Needed: 20,000 housings a year that locate a servo motor's rotor and hold brake and resolver. Datum: the joint to the shell in front; positions are (across, up) from the axis.
- Shell: bore 76 x 8 deep, four M4 x 30 screws at (42, -25), repeated every 90°, 8 mm into the shell; sealed.
- Brake seat 6 mm ahead of the joint; four M3 on a 65 mm circle at 45°. The brake's pilot, 39.96 x 2.5, centres it in the bearing's bore and holds the bearing in through a 0.5 mm shim.
- Bearing 40 x 12, from 3 to 15 behind that seat, put in from the front; 126 N radial, 120 N axial. A 28 mm shaft nut turns behind it.
- Resolver 36.8 x 16, from 15 behind the joint; clamp plate on four M3, 47 mm circle at 45°, drawn down 0.3.
- Lead passages 5 mm, radius 32, at 80°, 180° and 270°.
- Cover at 34: spigot 80.7 x 2; M4 x 35 screws at ±(42, 23.5), reaching 28 in. An O-ring in the cover's own groove presses on the housing's rear face, its middle 1.8 outside the edge of the room.
- Connector seat 46.6 up, centred -14 across, 18.65 behind the joint; M3 on a 22 mm square.
- IP64.

Brake gap and resolver position both depend on the bearing, so one casting holds all three seats. In A380, die-cast, it comes with its hub, bosses and screw channels formed. Turning then finishes the register and the bearing bore, true to each other within 0.02 mm.

A 6 mm wall carries the brake in front. Behind it a hub, 47 mm across at its rear end, surrounds the bearing with about 4 mm of metal. The web between bearing and resolver is also 6 mm, with a 32 mm hole that clears the nut. The clamp bosses end 0.3 mm short of the resolver's rim, so the plate presses on the resolver first.

Register and O-ring groove are cut into the front spigot. The cover's register is 2.5 mm deep, so its 2 mm spigot can't bottom. Cored channels round the M4 screws keep the corners from being solid, and the heads of the front screws sit in side-opening pockets 12 mm deep.

The model, in FreeCAD:

```python
"""Resolver housing.

Z = 0 is the joint to the shell, and Z points forward; X runs across and Y up.
The X_ values and the first of SIGNAL_AT count along the motor from its front flange, past front shield, stator stack and shell;
the other two of SIGNAL_AT are across and up from the axis.
"""

import math
import FreeCAD as App
import Part
from FreeCAD import Vector

FRONT_L = 38
REAR_L = 60.5
HOUSING_L = 34
SHEET = 0.35
SHEETS = 281
END_SHEET, END_SHEETS = 1, 2  # plain rings at each end of the stack, stiff enough to be tumbled
STACK_L = SHEETS * SHEET + 2 * END_SHEETS * END_SHEET  # stacked under pressure to this length within 0.2; the count of sheets gives way
X_STACK = -FRONT_L
X_REAR = X_STACK - STACK_L
X_HOUSING = X_REAR - REAR_L
HOUSING_W = 94.8
FLUTE_DEPTH, FLUTE_R, EDGE_R = 17.5, 8, 2  # the flutes let a key reach the mounting screws
HOUSING_DRAFT = 0.9
DEEP_DRAFT = 1.3
PIN_DRAFT = 2
BOSS_DRAFT = 1
STOCK = 0.5  # on the cast faces that are machined
BREAK = 0.5  # lead-in chamfers
DIAGONALS = (45, 135, 225, 315)
FLANGE_W = 96
CAST_R = 1
HOUSING_SCREW_AT = (42, -25)
HOUSING_POCKET = (19.5, 5.3, 5, 12)
COVER_SCREW_AT = (42, 23.5)
CHANNEL_D, HEAD_SEAT_T, COVER_CHANNEL_L, COVER_THREAD = 6.2, 5, 22, 7.5  # cored round the M4 screws, so that no corner is solid
M4_HOLE = 4.5
PITCH = {3: 0.5, 4: 0.7, 5: 0.8, 6: 1}
DRILL_POINT = 140
REGISTER_D, REGISTER_H, REGISTER_PLAY = 76, 6, 0.04
SEAL_GROOVE_D = 73.7
SEAL_GROOVE_W = 2
SEAL_GROOVE_AT = 2
HOUSING_ROOM_R, HOUSING_FLOOR, TROUGH_R, WALL_T = 40, 3.5, 35.5, 6
NICHE_REACH, NICHE_SIDE, NICHE_WIDE_SIDE, NICHE_R, NICHE_BLEND = 41.5, 16, 25.5, 3.5, 6.5
REAR_BEARING = (17, 40, 12)  # 6203
REAR_BEARING_DEPTH = 3  # behind the brake's seat
REAR_SEAT_DEPTH = REAR_BEARING_DEPTH + REAR_BEARING[2]
REAR_HUB_D, REAR_HUB_HOLE = 47, 32
RESOLVER_D, RESOLVER_L, RESOLVER_DEPTH, RESOLVER_PLAY = 36.8, 16, 15, 0.03  # size 15
CLAMP_CIRCLE = 47
CLAMP_BOSS_D = 6.5
CLAMP_THREAD = 7.5
RESOLVER_BACK = RESOLVER_DEPTH + RESOLVER_L
CLAMP_DRAW = 0.3
CLAMP_FACE = RESOLVER_BACK - CLAMP_DRAW  # the bosses stand short, so that the four screws clamp the resolver
LEAD_HOLE, LEAD_HOLE_R, DUCT_ANGLE, BUSH_ANGLE, SOCKET_ANGLE = 5, 32, 80, 180, 270  # three holes in the bearing wall
COVER_SPIGOT_D = 80.8
COVER_REGISTER_DEPTH = 2.5  # deeper than the spigot is high, so that the cover seats on its sealing face alone
BRAKE_CIRCLE = 65
SIGNAL_AT = (-219.5, -14, 46.6)
PAD_W, PAD_R, WIRE_HOLE = 29, 3.5, 20
FOOT_SCREWS = 22
FOOT_THREAD, FOOT_DRILL_DEPTH, WIRE_HOLE_DEPTH = 4.3, 5.1, 9  # the threads are blind, as they lie outside the seal


def tan(degrees):
    return math.tan(math.radians(degrees))


def polar(radius, degrees):
    return radius * math.cos(math.radians(degrees)), radius * math.sin(math.radians(degrees))


def pinwheel(point, count=4):
    """A point and its images at even steps round the axis."""
    return [polar(math.hypot(*point), math.degrees(math.atan2(point[1], point[0])) + k * 360 / count) for k in range(count)]


def diagonal(circle):
    return [polar(circle / 2, angle) for angle in DIAGONALS]


def tap_drill(size):
    return round(size - PITCH[size], 1)


def drill_depth(size, thread):
    """Full-diameter depth under a blind thread."""
    return thread + 3 * PITCH[size]


def point_length(diameter):
    return diameter / 2 / tan(DRILL_POINT / 2)


HOUSING_HOLES = pinwheel(HOUSING_SCREW_AT)
COVER_HOLES = pinwheel(COVER_SCREW_AT, 2)
LEAD_HOLES = [polar(LEAD_HOLE_R, angle) for angle in (DUCT_ANGLE, BUSH_ANGLE, SOCKET_ANGLE)]
FOOT_HOLES = pinwheel((FOOT_SCREWS / 2, FOOT_SCREWS / 2))


def turned(points):
    """A round piece from its half section (radius, Z)."""
    corners = [Vector(r, 0, z) for r, z in points]
    return Part.Face(Part.makePolygon(corners + corners[:1])).revolve(Vector(0, 0, 0), Vector(0, 0, 1), 360)


def outline(arcs, z, grow=0):
    """The closed wire at Z = z that runs counterclockwise along arcs (x, y, radius) and their common tangents.

    Hollow arcs have a negative radius.
    """
    normals = []
    for (x1, y1, r1), (x2, y2, r2) in zip(arcs, arcs[1:] + arcs[:1]):
        dx, dy = x2 - x1, y2 - y1
        lean = math.acos(round((r1 - r2) / math.hypot(dx, dy), 9))
        normals.append(math.degrees(math.atan2(dy, dx) - lean))
    runs = []
    for i, (x, y, r) in enumerate(arcs):
        turn = (normals[i] - normals[i - 1] + 180) % 360 - 180
        ends = [polar(r + grow, normals[i - 1] + part * turn) for part in (0, 0.5, 1)]
        runs.append([Vector(x + px, y + py, z) for px, py in ends])
    edges = []
    for run, following in zip(runs, runs[1:] + runs[:1]):
        edges.append(Part.Arc(*run).toShape())
        if (following[0] - run[2]).Length > 1e-5:
            edges.append(Part.makeLine(run[2], following[0]))
    return Part.Wire(edges)


def drafted(arcs, start, end, angle):
    """The outline at Z = start, drawn to Z = end with draft; a negative angle widens it on the way."""
    return Part.makeLoft([outline(arcs, start), outline(arcs, end, -abs(end - start) * tan(angle))], True, True)


def around(arcs, count):
    """Arcs and their images at even steps round the axis."""
    return [(*pinwheel((x, y), count)[k], r) for k in range(count) for x, y, r in arcs]


def blend(x, y, radius, rim, r, side):
    """Hollow arc between a circle about the axis and a smaller one at (x, y); side: 1 counterclockwise of it, -1 clockwise."""
    far, reach = math.hypot(x, y), rim + r
    angle = math.acos((reach ** 2 + far ** 2 - (radius + r) ** 2) / (2 * reach * far))
    return (*polar(reach, math.degrees(math.atan2(y, x) + side * angle)), -r)


def rounded_square(x, y, width, radius):
    h = width / 2 - radius
    return [(x + h, y + h, radius), (x - h, y + h, radius), (x - h, y - h, radius), (x + h, y - h, radius)]


def edges_at(shape, z, within=FLANGE_W):
    """The edges that lie at Z = z, no further than this from the axis."""
    return [e for e in shape.Edges if all(abs(v.Z - z) < 0.01 and math.hypot(v.X, v.Y) < within for v in e.Vertexes)]


def from_behind(points, z):
    return [App.Placement(Vector(x, y, z), App.Rotation(Vector(1, 0, 0), 180)) for x, y in points]


def placed(shape, placements):
    return [shape.transformed(p.toMatrix()) for p in placements]


def holes(diameter, depth, points, z):
    """Cutters for plain holes that run down from Z = z."""
    return [Part.makeCylinder(diameter / 2, depth, Vector(x, y, z - depth)) for x, y in points]


def body_outline(width):
    """The square with a round flute in each corner."""
    side, flute = width / 2 - EDGE_R, width / 2 - FLUTE_DEPTH
    return around([(side, flute - EDGE_R, EDGE_R),
                   (flute + FLUTE_R, flute + FLUTE_R, -FLUTE_R),
                   (flute - EDGE_R, side, EDGE_R)], 4)


def resolver_room():
    """A round room, opened into the arms between the screws and under the signal connector."""
    rim = (0, 0, HOUSING_ROOM_R)
    arm_x, arm_y = NICHE_REACH - NICHE_R, NICHE_SIDE - NICHE_R
    top_x, top_y = NICHE_SIDE - NICHE_R, HOUSING_ROOM_R - NICHE_R
    wide_x = NICHE_WIDE_SIDE + NICHE_BLEND
    wide_y = math.sqrt((HOUSING_ROOM_R + NICHE_BLEND) ** 2 - wide_x ** 2)
    return around([(arm_x, arm_y, NICHE_R),
                   blend(arm_x, arm_y, NICHE_R, HOUSING_ROOM_R, NICHE_BLEND, 1),
                   rim,
                   blend(top_x, top_y, NICHE_R, HOUSING_ROOM_R, NICHE_BLEND, -1),
                   (top_x, top_y, NICHE_R),
                   (NICHE_R - NICHE_WIDE_SIDE, top_y, NICHE_R),
                   (-wide_x, wide_y, -NICHE_BLEND),
                   rim,
                   blend(-arm_x, arm_y, NICHE_R, HOUSING_ROOM_R, NICHE_BLEND, -1),
                   (-arm_x, arm_y, NICHE_R)], 2)


def core_pin(diameter, depth, tip=0.8, angle=PIN_DRAFT):
    """Cutter for a cored hole that runs down from Z = 0."""
    pin = Part.makeCone(diameter / 2, diameter / 2 - depth * tan(angle), depth, Vector(0, 0, 0), Vector(0, 0, -1))
    return pin.makeFillet(tip, edges_at(pin, -depth)) if tip else pin


def screw_pockets(screw, pocket, count=4):
    """The floors of the pockets that take the screw heads; each opens to a side and to a flute."""
    side, under, radius, _ = pocket
    centre = (screw[0] - under + FLUTE_DEPTH, math.copysign(side + FLUTE_DEPTH, screw[1]))
    return [rounded_square(x, y, 2 * FLUTE_DEPTH, radius) for x, y in pinwheel(centre, count)]


def tapped_hole(size, thread, depth=None):
    """Cutter for a blind tapped hole that runs down from Z = 0; the thread is drawn at its major diameter."""
    core, depth = tap_drill(size) / 2, depth or drill_depth(size, thread)
    return turned([(0, 0), (size / 2, 0), (size / 2, -thread), (core, -thread), (core, -depth), (0, -depth - point_length(2 * core))])


def seat_plane(place, front):
    """The connector's seat on a casting whose front face is at x = front: its x runs across, its z points up."""
    x, y, height = place
    return App.Placement(Vector(y, height, x - front), App.Rotation(Vector(1, 0, 0), -90))


def connector_seat(place, front):
    """Cutter for a connector's milled seat, wire hole and four tapped holes."""
    pad = Part.Face(outline(rounded_square(0, 0, PAD_W, PAD_R), 0)).extrude(Vector(0, 0, 2 * STOCK))
    foot = tapped_hole(3, FOOT_THREAD, FOOT_DRILL_DEPTH)
    cutter = pad.multiFuse(holes(WIRE_HOLE, WIRE_HOLE_DEPTH, [(0, 0)], 0) + [foot.translated(Vector(x, y, 0)) for x, y in FOOT_HOLES])
    return cutter.transformed(seat_plane(place, front).toMatrix())


def resolver_housing_casting():
    end, pocket_floor, trough = -HOUSING_L - STOCK, -HOUSING_L + HOUSING_POCKET[3], REGISTER_H - WALL_T
    casting = drafted(body_outline(HOUSING_W), STOCK, end, HOUSING_DRAFT)
    casting = casting.fuse(Part.makeCylinder(REGISTER_D / 2 + STOCK, REGISTER_H + STOCK)).removeSplitter()

    # Room for the resolver and its leads
    room = drafted(resolver_room(), end, -HOUSING_FLOOR, DEEP_DRAFT)
    room = room.makeFillet(CAST_R, edges_at(room, -HOUSING_FLOOR))
    ring = Part.makeCone(TROUGH_R + 0.3, TROUGH_R, trough + HOUSING_FLOOR, Vector(0, 0, -HOUSING_FLOOR))
    ring = ring.makeFillet(CAST_R, edges_at(ring, trough))
    casting = casting.cut(room).cut(ring)

    # bearing hub with the bosses of the resolver's clamp
    x, y = diagonal(CLAMP_CIRCLE)[0]
    hub = around([blend(x, y, CLAMP_BOSS_D / 2, REAR_HUB_D / 2, 2, -1),
                  (x, y, CLAMP_BOSS_D / 2),
                  blend(x, y, CLAMP_BOSS_D / 2, REAR_HUB_D / 2, 2, 1),
                  (0, 0, REAR_HUB_D / 2)], 4)
    casting = casting.fuse(drafted(hub, -CLAMP_FACE - STOCK, trough, -BOSS_DRAFT)).removeSplitter()
    casting = casting.makeFillet(CAST_R, edges_at(casting, trough, TROUGH_R - 2 * CAST_R))

    # channels for the cover screws
    cores = placed(core_pin(CHANNEL_D, COVER_CHANNEL_L + STOCK, 0), from_behind(COVER_HOLES, end))
    # channels for the housing screws
    channel = core_pin(CHANNEL_D, STOCK - pocket_floor - HEAD_SEAT_T)
    cores += [channel.translated(Vector(x, y, STOCK)) for x, y in HOUSING_HOLES]
    cores += [drafted(pocket, pocket_floor, end, -PIN_DRAFT) for pocket in screw_pockets(HOUSING_SCREW_AT, HOUSING_POCKET)]
    for core in cores:
        casting = casting.cut(core)
    return casting


register, bearing, resolver = (REGISTER_D - REGISTER_PLAY) / 2, REAR_BEARING[1] / 2, (RESOLVER_D + RESOLVER_PLAY) / 2
floor, mouth = REGISTER_H - REAR_SEAT_DEPTH, COVER_SPIGOT_D / 2
housing = resolver_housing_casting()
cutters = [turned([(FLANGE_W, 0), (register, 0), (register, SEAL_GROOVE_AT), (SEAL_GROOVE_D / 2, SEAL_GROOVE_AT), (SEAL_GROOVE_D / 2, SEAL_GROOVE_AT + SEAL_GROOVE_W),
                   (register, SEAL_GROOVE_AT + SEAL_GROOVE_W), (register, REGISTER_H - BREAK), (register - BREAK, REGISTER_H), (bearing + BREAK, REGISTER_H),
                   (bearing, REGISTER_H - BREAK), (bearing, floor), (REAR_HUB_HOLE / 2, floor), (REAR_HUB_HOLE / 2, -RESOLVER_DEPTH), (resolver, -RESOLVER_DEPTH),
                   (resolver, -CLAMP_FACE + BREAK), (resolver + BREAK, -CLAMP_FACE), (TROUGH_R, -CLAMP_FACE), (TROUGH_R, -HOUSING_L + COVER_REGISTER_DEPTH),
                   (mouth, -HOUSING_L + COVER_REGISTER_DEPTH), (mouth, -HOUSING_L + 0.3), (mouth + 0.3, -HOUSING_L), (FLANGE_W, -HOUSING_L), (FLANGE_W, -HOUSING_L - 2),
                   (0, -HOUSING_L - 2), (0, REGISTER_H + 2), (FLANGE_W, REGISTER_H + 2)])]
cutters += holes(M4_HOLE, HOUSING_L - HOUSING_POCKET[3], HOUSING_HOLES, 0)
cutters += holes(3, WALL_T, diagonal(BRAKE_CIRCLE), REGISTER_H)
cutters += holes(LEAD_HOLE, WALL_T + 2, LEAD_HOLES, REGISTER_H)
cutters += placed(tapped_hole(3, CLAMP_THREAD), from_behind(diagonal(CLAMP_CIRCLE), -CLAMP_FACE))
cutters += placed(tapped_hole(4, COVER_THREAD), from_behind(COVER_HOLES, COVER_CHANNEL_L - HOUSING_L))
cutters.append(connector_seat(SIGNAL_AT, X_HOUSING))
for cutter in cutters:
    housing = housing.cut(cutter)

result = housing.removeSplitter()
Part.show(result)
```
